- Top of a tilting cradle; it holds a turntable's spindle housing and its drive.
- Datum: the table's axis, x along the cradle, y to the rear.
- Below: a trough 410 wide, from x = −550 to 550. Behind it, two upright plates carry the rear part, their outer faces at x = −550 and 335, back to y = 610. An end plate is welded across each end, at x = −550 and 550, and a 10 mm bracket for the gear guard to the front edge, at x = 70, once the bores are milled.
- Housing, from above: register 270, flange 346, twelve M16 screws on 316.
- Reducer, from below: spigot 180, flange 280, eight M16 bolts on 240, centred at 462 and 80° from x. Its 144 mm pinion is already on.
- Gear guard: five M8 screws at radius 469. Rear cover: three M8 screws in the back edge.
- Load: 20.5 kN m tips the housing when the table is upright; the gear teeth push with 19 kN, and 30 at the drive's peak.
- 25 a year.

One plate carries both housing and reducer, because the gears need a true 462 mm between centres. Both bores are milled in one holding after the trough and uprights are welded on, so those welds can't shift them. The end plates are welded on later, because with them the cradle no longer fits the router; their welds run 415 mm from the nearest bore. The guard's bracket is welded on later too, and its short welds lie only about 80 mm from the housing's bore, so gauge that bore again afterwards.

The plate is 25 mm S235, plasma cut to an L: 410 deep along the trough, with a wing back to 610 over the drive. The housing's seat is sunk 2 mm, which leaves 23 mm of thread for its M16 screws. The payload alone pulls the most loaded one with 4 × 20.5 / (12 × 0.316) = 22 kN.

The reducer seats from below in another 2 mm recess. Its 180 bore lets the 144 pinion through, so the drive drops out complete. Both recesses clean up only where flanges bear, so the rest of the plate stays as rolled. Each bore has a 45° lead-in.

CAD program (build123d, mm):

```python
"""Cradle deck. Closes the beam, and reaches back over the motor bay. The bores for housing and reducer are cut in one holding after welding, and so fix the mesh."""

import math
from collections import namedtuple
from build123d import *

sin = lambda degrees: math.sin(math.radians(degrees))
cos = lambda degrees: math.cos(math.radians(degrees))
tan = lambda degrees: math.tan(math.radians(degrees))
UP = (0, 0, 1)
DOWN = (0, 0, -1)
TO_FRONT = (0, -1, 0)
UNDER = (Align.CENTER, Align.CENTER, Align.MAX)


def polar(r, degrees, centre=(0, 0)):
    return centre[0] + r * cos(degrees), centre[1] + r * sin(degrees)


def circle_of(diameter, count, first=0, centre=(0, 0)):
    return [polar(diameter / 2, first + 360 * k / count, centre) for k in range(count)]


def shifted(places, by):
    return [(x + by[0], y + by[1]) for x, y in places]


TABLE_X = -35
END_LEFT = -585
END_RIGHT = 515
BEAM_W = 410
DECK_Z = 910
DECK_T = 25
DECK_TOP = DECK_Z + DECK_T
BAY_REAR = 610
CHEEK_T = 10
RIGHT_CHEEK_X = 290
BAY_SCREW_X = (-540, -190, 160)
GUARD_D = 880
GUARD_FOOT, GUARD_FOOT_ANGLES = (42, 40, 30, 4), (202, 338, 22, 110, 158)  # reach, height, width, thickness; two on the front half, three on the rear
TURN_MODULE = 6
GEAR_TEETH = 132
TURN_PINION_TEETH = 22
TURN_PINION_ANGLE = 80
TURN_AT = polar(TURN_MODULE * (GEAR_TEETH + TURN_PINION_TEETH) / 2, TURN_PINION_ANGLE, (TABLE_X, 0))
TURN_FLANGE = 280
TURN_SPIGOT, TURN_FACE_Z = (180, 12), DECK_Z + 2  # the reducer's seat in the deck
TURN_BOLTS = circle_of(240, 8, 22.5)
BARREL_REGISTER = 270
BARREL_FLANGE = 346
BARREL_SEAT_Z = DECK_TOP - 2
BARREL_SCREWS, BARREL_ROOM = circle_of(316, 12, 15), 3  # each screw is pulled with 26 kN at most; room round the housing's flange
PITCH = {3: 0.5, 4: 0.7, 6: 1, 8: 1.25, 10: 1.5, 12: 1.75, 16: 2, 20: 2.5}
CLEAR = {3: 3.4, 4: 4.5, 6: 6.6, 8: 9, 10: 11, 12: 13.5, 16: 17.5, 20: 22}
TAP_DRILL = {3: 2.5, 4: 3.3, 6: 5, 8: 6.8, 10: 8.5, 12: 10.2, 16: 14, 20: 17.5}
DRILL_POINT = 0.5 / tan(59)
Drilled = namedtuple("Drilled", "at along d depth kind sunk")


def holes(points, d, depth, kind="drill", z=None, along=DOWN, sunk=0):
    """Holes from their mouths. kind: drill, ream or tap go through a wall of that depth; blind is a tapped hole with a floor, and centre a plain one. sunk: its countersink."""
    return [Drilled(tuple(p) if len(p) == 3 else (*p, depth if z is None else z), along, d, depth, kind, sunk) for p in points]


def mouth(hole):
    return Location(Plane(hole.at, z_dir=-Vector(hole.along)))


def sink(table):
    """Cuts the holes into the part being built."""
    for hole in table:
        with Locations(mouth(hole)):
            Cylinder(hole.d / 2, hole.depth, align=UNDER, mode=Mode.SUBTRACT)
        if hole.kind in ("blind", "centre"):
            core, floor = (TAP_DRILL[hole.d], hole.depth + 2 * PITCH[hole.d]) if hole.kind == "blind" else (hole.d, hole.depth)
            with Locations(mouth(hole)):
                add(turned([(0, 0), (0, -floor - core * DRILL_POINT), (core, -floor), (core, 0)]), mode=Mode.SUBTRACT)
        if hole.sunk:
            with Locations(mouth(hole)):
                add(turned([(0, 0), (0, -hole.sunk / 2), (hole.sunk, 0)]), mode=Mode.SUBTRACT)


def half_section(profile, fillets=()):
    """fillets: corners of the profile, each with its radius."""
    with BuildSketch(Plane.XZ) as sketch:
        Polygon(*[(d / 2, z) for d, z in profile], align=None)
        for (d, z), r in fillets:
            fillet(sketch.vertices().sort_by_distance((d / 2, z, 0))[0], r)
    return sketch.sketch


def turned(profile, fillets=()):
    with BuildPart() as part:
        revolve(half_section(profile, fillets), Axis.Z)
    return part.part


GUARD_SCREW_OUT = GUARD_FOOT[0] - 13
BEAM_X = (END_LEFT - TABLE_X, END_RIGHT - TABLE_X)
DECK_PINION = (TURN_AT[0] - TABLE_X, TURN_AT[1])
TURN_BOLT_HOLES = holes(shifted(TURN_BOLTS, DECK_PINION), CLEAR[16], DECK_T)
GUARD_SCREW_HOLES = holes([polar(GUARD_D / 2 + GUARD_SCREW_OUT, angle) for angle in GUARD_FOOT_ANGLES], 8, DECK_T, "tap")
DECK_COVER_HOLES = holes([(x - TABLE_X, BAY_REAR, DECK_T / 2) for x in BAY_SCREW_X], 8, 16, "blind", along=TO_FRONT)
DECK_BARREL_HOLES = holes(BARREL_SCREWS, 16, BARREL_SEAT_Z - DECK_Z, "tap")
TURN_SEAT_D, BARREL_SEAT_D = TURN_FLANGE + 4, BARREL_FLANGE + 2 * BARREL_ROOM


def deck_face(stock=0):
    (left, right), half, bay = BEAM_X, BEAM_W / 2, RIGHT_CHEEK_X + CHEEK_T - TABLE_X
    with BuildSketch() as sketch:
        Polygon((left, -half), (right, -half), (right, half), (bay, half), (bay, BAY_REAR), (left, BAY_REAR), align=None)
        Circle(BARREL_REGISTER / 2 - stock, mode=Mode.SUBTRACT)
        with Locations(DECK_PINION):
            Circle(TURN_SPIGOT[0] / 2 - stock, mode=Mode.SUBTRACT)  # the drive drops out with its pinion on
    return sketch.sketch


def spot_face(d, depth, bore, corner=0):
    """The room for a flange, from z = 0 upward, with a lead-in to the bore that centres it."""
    return turned([(0, 0), (d, 0), (d, depth), (bore + 2, depth), (bore - 2, depth + 2), (0, depth + 2)], [((d, depth), corner)] if corner else [])


with BuildPart() as part:
    extrude(deck_face(), DECK_T, dir=UP)
    with Locations(Pos(Z=DECK_T) * Rot(X=180)):
        add(spot_face(BARREL_SEAT_D, DECK_TOP - BARREL_SEAT_Z, BARREL_REGISTER), mode=Mode.SUBTRACT)
    with Locations(DECK_PINION):
        add(spot_face(TURN_SEAT_D, TURN_FACE_Z - DECK_Z, TURN_SPIGOT[0]), mode=Mode.SUBTRACT)
    sink(DECK_BARREL_HOLES + TURN_BOLT_HOLES + GUARD_SCREW_HOLES + DECK_COVER_HOLES)

result = part.part
```
